Current leaves each pole of a 250 A breaker through this part, from a brass heater to the load cable's lugs. Measured inward from its outer end on the pole's centreline, two M10 lug bolts sit at 12.5 mm, 25 mm apart, and a moulded slot 50.4 mm wide holds it from 27 to 34 mm. The heater stands on it with two feet, each 12 mm wide, centred 24 mm either side and reaching from 35 to 50.5 mm. The heater's middle leg, 20 mm wide, starts at 35 mm and runs inward at the conductor's own level; it must not touch. A release bracket 33.4 mm wide begins at 46.5 mm. M5 screws come up at 43.5 mm, 48 mm apart, and rise 4.3 mm above the seats. Side walls are 63 mm apart. Yearly need: 60,000.

The middle leg shares the conductor's level, so the bar has to open round it: a fork, blanked from 5 mm copper.

- **Fork slot:** it starts 33 mm from the end and is 24 mm wide, which leaves 2 mm of air on three sides of the leg. Contact there would let current bypass the heater.
- **Prongs:** further in, the slot widens to 35 mm and clears the bracket by 0.8 mm a side. The prongs are 12.5 mm wide, support the heater's feet and stay about 1.5 mm from the walls.
- **Root:** two legs of 13 x 5 mm make 130 mm², or 250 / 130 = 1.9 A/mm².
- **Screws:** the tapped holes lie under the feet. In 5 mm copper the screws end 0.7 mm below the surface, so they cannot lift the heater.

The pad is 50 mm wide with two 10.5 mm holes. The bar is silvered after the heater has been brazed on.

CAD program (FreeCAD, mm):

```python
"""Load conductor. A fork, whose prongs carry the heater's feet.

y runs outward from the breaker's middle, so the outer end lies at y = 109.5; the underside is z = 0.
"""

import math

import FreeCAD as App
import Part
from FreeCAD import Vector

PAD_W, PAD_END, PAD_HOLE, PAD_EDGE, COPPER_T = 50, 109.5, 10.5, 12.5, 5
LOAD_SCREW, PRONG_X, PRONG_U, FORK_W, FORK_U = (24, 66), (17.5, 30), (58, 73.5), 24, 76.5


def outline(*corners):
    """A polygon; a corner's third number is its radius."""
    points = [Vector(x, y, 0) for x, y, radius in corners]
    arcs = []
    for i, (x, y, radius) in enumerate(corners):
        corner = points[i]
        back = (points[i - 1] - corner).normalize()
        ahead = (points[(i + 1) % len(points)] - corner).normalize()
        half = back.getAngle(ahead) / 2
        reach = radius / math.tan(half)
        middle = (back + ahead).normalize() * (radius / math.sin(half) - radius)
        arcs.append(Part.Arc(corner + back * reach, corner + middle, corner + ahead * reach).toShape())
    edges = []
    for i, arc in enumerate(arcs):
        start = arcs[i - 1].Vertexes[-1].Point
        edges += [Part.LineSegment(start, arc.Vertexes[0].Point).toShape(), arc]
    return Part.Face(Part.Wire(edges))


def holes(d, *places):
    return [Part.makeCylinder(d / 2, COPPER_T + 2, Vector(x, y, -1)) for x, y in places]


def conductor(screw, *side):
    """A terminal pad toward +y, tapped for two screws, and the half outline of what lies inside the case."""
    side = [(PAD_W / 2, PAD_END, 2), *side]
    bar = outline(*[(-x, *rest) for x, *rest in side], *reversed(side)).extrude(Vector(0, 0, COPPER_T))
    return bar.cut(holes(PAD_HOLE, *[(s * PAD_EDGE, PAD_END - PAD_EDGE) for s in (-1, 1)])
                   + holes(5, *[(s * screw[0], screw[1]) for s in (-1, 1)]))


(inner, outer), (tip, root) = PRONG_X, PRONG_U

result = conductor(LOAD_SCREW, (PAD_W / 2, root, 2.4), (outer, root, 2.4), (outer, tip, 2.5), (inner, tip, 2.5), (inner, tip + 7, 3),
                   (FORK_W / 2, tip + 12, 3), (FORK_W / 2, FORK_U, 2.5))
Part.show(result)
```
